Two LED boards in a row, with eleven lamps and about 33 W between them, are screwed to one anodised aluminium heat sink. Their backs carry live copper, so heat must cross the joint but current must not. From the sink's middle, on the line of the lamps, the boards reach 345 mm each way along it, and they overlap the sink's face from 18 mm on one side to 20 mm on the other. M3 screws stand on that line at −285.75, −158.75, −31.75, 95.25, 222.25 and 285.75 mm. The store air is at 25 °C or less. Plan for 700 a year.

Grease would fill the joint but not insulate it reliably, and the anodising alone can be scratched through. A sheet of filled silicone does both jobs, and takes up the small steps of copper and solder mask under the screws' pressure.

I make it 0.5 mm thick. Even at a conductivity of 1 W/m K, 33 W through 36 × 690 mm costs 33 × 0.0005 / 0.0248 = 0.7 K on average. It will be more right under each lamp, which has to be measured.

A single strip serves both boards, so there is one piece to lay instead of two. It is 36 mm wide, centred on the lamps, and stays within the sink's face. The six holes are 3.5 mm, enough for M3 screws to pass without dragging the soft sheet. A laser cuts outline and holes in one go, without a die.

The model, in build123d:

```python
"""Long thermal pad."""

from build123d import *

LAMP_PITCH = 63.5
THERMAL_PAD = 0.5
SINK_LONG = 696
STRIP_X = (-18, 34)
STRIP_SCREWS = {6: (-2 * LAMP_PITCH, 0, 2 * LAMP_PITCH), 5: (-1.5 * LAMP_PITCH, 0.5 * LAMP_PITCH, 1.5 * LAMP_PITCH)}
STRIP_OFFSET = {6: -2.5 * LAMP_PITCH, 5: 3 * LAMP_PITCH}


def level(z):
    """Sketch plane with x and y, looking up."""
    return Plane.XY.offset(z)


def oblong(centre, size, radius=0):
    """A rectangle with round corners."""
    with BuildSketch() as sketch:
        with Locations(centre):
            RectangleRounded(*size, radius) if radius else Rectangle(*size)
    return sketch.sketch


def drill(plane, points, d, depth):
    """Holes in the part being built, from the plane along its normal (against it, if depth is negative)."""
    with BuildSketch(plane) as circles:
        with Locations(*points):
            Circle(d / 2)
    extrude(circles.sketch, amount=depth, dir=plane.z_dir, mode=Mode.SUBTRACT)


SINK_TAPS = [(0, STRIP_OFFSET[n] + z) for n in STRIP_SCREWS for z in STRIP_SCREWS[n]]
edge = oblong((0, 0), (-2 * STRIP_X[0], SINK_LONG - 6), 2)
holes = SINK_TAPS

with BuildPart() as pad:
    extrude(edge, amount=THERMAL_PAD)
    drill(level(0), holes, 3.5, THERMAL_PAD)

result = pad.part
```
